Part of a survey drone's body, over the electronics. Satellite signals must come in through its top.

x runs ahead from the firewall, y to the left, z up from the ground.
- It fills the body from x 136 to 228, between flat wing roots at y ±77, belly at z 3. Both neighbours have 1.2 mm skins: the rear one is cemented, the front one must slide off.
- A 3 mm skid lies flat under the belly out to y ±33, and is open within y ±22 all along this section.
- Satellite antenna Ø48 at x 161, top at z 63: no conductor above it.
- Telemetry jack, 1/4-36 thread, at x 189, y 23.5, seated at z 82.5.
- Airspeed probe Ø3 facing ahead at x 216, y −50.5, z 85, clear of the skin, with a hose nipple Ø3 below, ending at z 58.
- Equipment tray rests at z 14.
- The rear hatch's front edge, at x 135.6, z 78, must be held down.
- With the wings off, plugs at x 150 to 172, z 27 must be reachable from both sides.
- Wet grass, sun; 120 a year.

The deck has to be transparent to radio, so it is plain ASA, 1.2 mm thick. That is under a hundredth of the 190 mm wavelength. It is printed on end.

Each end carries a 6 mm lip, 1.2 mm thick, that slips under the neighbour's skin with 0.2 mm of play. The same lap serves the cemented joint and the sliding one.

The wall is doubled round the antenna jack, where a knock on the antenna levers on the skin, and behind the mast. The mast is 23 × 8 mm and lifts the probe about 17 mm off the skin, into cleaner air. A 3.4 mm passage inside leads down to the nipple, so no hose shows.

A rounded tab, 15 mm wide, reaches back over the hatch and holds its edge. Slots of 62 × 16 mm in the wing roots give access to the plugs, and the wings cover them in flight. Two low rails carry the tray, and a 2.5 mm hole drains the belly.

The model, in CadQuery:

```python
"""Radome section."""

from math import hypot
import cadquery as cq

SIDES = 1, -1
WALL, PLAY, BURIED = 1.2, 0.2, 0.6
ROOT_Y = 77
BELLY_Z = 3  # flat land for the skid
ACROSS = (0, 0.3, 0.55, 0.75, 0.9)  # where the heights of a row stand, as parts of its half width
WIDE = ROOT_Y / ACROSS[-1]  # sections run on past the wing roots, and are cut off there
POD_ROWS = [  # x, half width, height of the widest line, five heights of the deck, five of the belly
    (-5, WIDE, 39, 62.5, 61, 55.5, 49, 44.5, 27, 27, 28.5, 32, 34.5),
    (17, WIDE, 40, 66.5, 65, 60, 52, 45.5, 17, 18, 23, 30, 34.5),
    (35, WIDE, 41, 69.5, 68, 62.5, 54, 47.5, 9, 10.5, 17, 27, 33.5),
    (60, WIDE, 42, 72.5, 71, 66, 58.5, 52, 0, 2, 10, 22, 32.5),
    (100, WIDE, 44, 76, 74.5, 70, 63.5, 57, -4, -2, 7, 19, 31),
    (136, WIDE, 44, 78, 77, 73, 66, 59.5, -4, -2, 7, 19, 30),
    (150, WIDE, 44, 83, 80.5, 74.5, 66.5, 60, -4, -2, 7, 19, 30),
    (175, WIDE, 44, 85.5, 82.5, 75, 66.5, 60, -4, -2, 7, 19, 30),
    (205, WIDE, 42, 84.5, 81, 71.5, 63, 56.5, -4, -2, 7, 19, 30.5),
    (230, WIDE, 39, 82.5, 79, 69, 57, 49, -4, -2, 7.5, 20, 31.5),
    (243, 77, 38, 81.5, 78.5, 70.5, 58.5, 48, -4, -2, 6, 17, 28),
    (258, 60, 39, 79.5, 77.5, 72.5, 64, 54, -3.5, -1.5, 4, 12, 23),
    (280, 47.5, 40, 75.5, 74, 70, 64, 55.5, 0, 1.5, 6, 13, 23),
    (305, 37.5, 40, 68, 66.5, 63.5, 59, 52.5, 9, 10.5, 14, 19, 27),
    (324, 26, 41, 59, 58, 56, 53.5, 49, 21, 22, 24.5, 28, 33),
    (334, 14, 42, 51, 50.5, 49.5, 48, 46, 32, 32.5, 34, 35.5, 38),
    (337, 4, 42, 44.5, 44.4, 44.1, 43.6, 43.1, 39.5, 39.6, 39.9, 40.4, 40.9)]
BAY_SEAM, NOSE_SEAM, LAP, LAP_HALF = 136, 228, 6, 62
RADOME_STATIONS = (BAY_SEAM, 141, 147, 154, 163, 175, 188, 201, 214, NOSE_SEAM)
TAB_X, TAB_D, TAB_L, TAB_Z, TAB_H = 135.5, 15, 8, 78.3, 3.8
MAST_X, MAST_Y, MAST_CHORD, MAST_THICK, MAST_TOP = 216, -50.5, 23, 8, 89.5
PITOT_D = 3
PITOT_Z = 85
NIPPLE_Z = 56
ANTENNA_AT = (189, 23.5)
ANTENNA_Z = 82.5
SMA_HOLE = 6.5
SMA_SEAT = 3
SMA_PAD = 12
ANTENNA_DOUBLER, MAST_DOUBLER = 28, (27, 28)  # the wall is twice as thick round the antenna and behind the mast
ROOT_WINDOW = (176, 45, 62, 16)  # x, z, long, high: behind each wing root, a way to the autopilot's side plugs
DRAIN_D, DRAINS = 2.5, (127.5, 180)
TRAY_Z = 14
RAIL_Y = 37


def through(rows, x):
    """The row at x, on curves that pass through the given rows and never overshoot them."""
    k = min(max(sum(r[0] <= x for r in rows) - 1, 0), len(rows) - 2)
    h = rows[k + 1][0] - rows[k][0]
    t = (x - rows[k][0]) / h

    def slope(i, j):
        p, q = ((rows[n + 1][j] - rows[n][j]) / (rows[n + 1][0] - rows[n][0]) for n in (max(i - 1, 0), min(i, len(rows) - 2)))
        return 2 * p * q / (p + q) if p * q > 0 else 0

    return [(1 + 2 * t) * (1 - t) ** 2 * rows[k][j] + t * (1 - t) ** 2 * h * slope(k, j) + t * t * (3 - 2 * t) * rows[k + 1][j] + t * t * (t - 1) * h * slope(k + 1, j)
            for j in range(1, len(rows[0]))]


def slab(half, z0=-10, z1=120):
    """A block over the whole length of the pod, this far to each side."""
    return cq.Workplane(origin=(50, 0, z0)).box(700, 2 * half, z1 - z0, centered=(True, True, False))


def pod_points(x):
    w, mid, *z = through(POD_ROWS, x)
    half = [*zip((f * w for f in ACROSS), z), (w, mid), *zip((f * w for f in ACROSS[::-1]), z[::-1])]
    return [cq.Vector(0, y, h) for y, h in half[::-1] + [(-y, h) for y, h in half[1:-1]]]


def pod_section(x, wall):
    """The pod's outline at x, set in by a wall that is measured square to the skin."""
    steps = (3, 2.6, 2.2, 1.9, 1.7)
    knots = [sum(((steps + steps[::-1]) * 2)[:k]) for k in range(21)]
    skin = cq.Edge.makeSpline(pod_points(x), periodic=True, parameters=knots)
    points = []
    for knot, p, before, after in zip(knots, pod_points(x), pod_points(x - 1), pod_points(x + 1)):
        inward = cq.Vector(1, 0, 0).cross(skin.tangentAt(knot, mode="parameter"))
        points.append(p + inward * (wall * hypot(1, (after - before).dot(inward) / 2)) + cq.Vector(x, 0, 0))
    return cq.Wire.assembleEdges([cq.Edge.makeSpline(points, periodic=True, parameters=knots)])


def pod(stations, wall=0):
    """The pod through these stations, or the room that a wall leaves in it: flat at the wing roots and the belly."""
    body = cq.Solid.makeLoft([pod_section(x, wall) for x in stations])
    return cq.Workplane(obj=body).intersect(slab(ROOT_Y - wall, BELLY_Z + wall))


def lap(seam, way):
    """The lip that carries the radome section on under its neighbour, and the band that roots it in the wall."""
    root = sorted((seam - way * LAP, seam - way * 0.2))
    lip = sorted((seam - way * 1.5, seam + way * LAP))
    ring = pod(root, BURIED).union(pod(lip, WALL + PLAY))
    bore = sorted((seam - way * (LAP + 1), seam, seam + way * (LAP + 1)))
    return ring.cut(pod(bore, 2 * WALL + PLAY)).intersect(slab(LAP_HALF))


# rails for the tray, and doublers
mast_doubler = (
    cq.Workplane(origin=(NOSE_SEAM - LAP + 1 - MAST_DOUBLER[0] / 2, MAST_Y, NIPPLE_Z - 6))
    .rect(*MAST_DOUBLER)
    .extrude(MAST_TOP - NIPPLE_Z + 6)
    .edges("|Z")
    .fillet(5)
)
rails = (
    cq.Workplane()
    .pushPoints([((BAY_SEAM + NOSE_SEAM) / 2, s * RAIL_Y) for s in SIDES])
    .box(NOSE_SEAM - BAY_SEAM - 2 * LAP - 2, WALL, TRAY_Z, centered=(True, True, False))
)
fittings = (
    cq.Workplane(origin=(*ANTENNA_AT, NIPPLE_Z - 6))
    .circle(ANTENNA_DOUBLER / 2)
    .extrude(MAST_TOP - NIPPLE_Z + 6)
    .union(mast_doubler)
    .cut(pod(RADOME_STATIONS, 2 * WALL))
    .union(rails)
    .intersect(pod(RADOME_STATIONS, BURIED))
)

mast = (
    cq.Workplane(origin=(MAST_X, MAST_Y, MAST_TOP))
    .slot2D(MAST_CHORD, MAST_THICK)
    .extrude(-(MAST_TOP - NIPPLE_Z))
    .faces(">Z")
    .edges()
    .fillet(MAST_THICK / 2 - 1)
    .cut(pod(RADOME_STATIONS, BURIED))
)

# holds the hatch's front edge down
tab = (
    cq.Workplane(origin=(TAB_X, 0, TAB_Z))
    .slot2D(TAB_L + TAB_D, TAB_D)
    .extrude(TAB_H)
    .faces(">Z")
    .edges()
    .fillet(1.2)
    .union(cq.Workplane(origin=(BAY_SEAM + 2.3, 0, TAB_Z + 0.5)).rect(4, TAB_D - 1).extrude(-1.3))
)

section = pod(RADOME_STATIONS).cut(pod(RADOME_STATIONS, WALL))
for feature in (lap(BAY_SEAM, -1), lap(NOSE_SEAM, 1), fittings, mast, tab):
    section = section.union(feature)

antenna = cq.Workplane(origin=(*ANTENNA_AT, ANTENNA_Z))
section = (
    section.union(antenna.circle(SMA_PAD / 2).extrude(-SMA_SEAT))
    .cut(antenna.circle(SMA_PAD / 2 + PLAY).extrude(5))
    .cut(antenna.circle(SMA_HOLE / 2).extrude(5, both=True))
    .cut(antenna.workplane(offset=-SMA_SEAT).circle(SMA_PAD / 2 - 1).extrude(-5))
)

# air passage from the probe to its nipple
section = section.cut(
    cq.Workplane(origin=(MAST_X, MAST_Y, PITOT_Z + PITOT_D / 2 + 0.3))
    .circle(PITOT_D / 2 + 0.2)
    .extrude(-(PITOT_Z - NIPPLE_Z))
).cut(
    cq.Workplane("YZ", origin=(MAST_X, MAST_Y, PITOT_Z))
    .circle(PITOT_D / 2 + 0.1)
    .extrude(MAST_CHORD)
)

for side in SIDES:
    wing_root = cq.Plane((ROOT_WINDOW[0], side * ROOT_Y, ROOT_WINDOW[1]), (1, 0, 0), (0, side, 0))
    section = section.cut(cq.Workplane(wing_root).slot2D(*ROOT_WINDOW[2:]).extrude(-2 * WALL))

section = section.cut(cq.Workplane(origin=(DRAINS[1], 0, BELLY_Z)).circle(DRAIN_D / 2).extrude(2 * WALL))

result = section
```
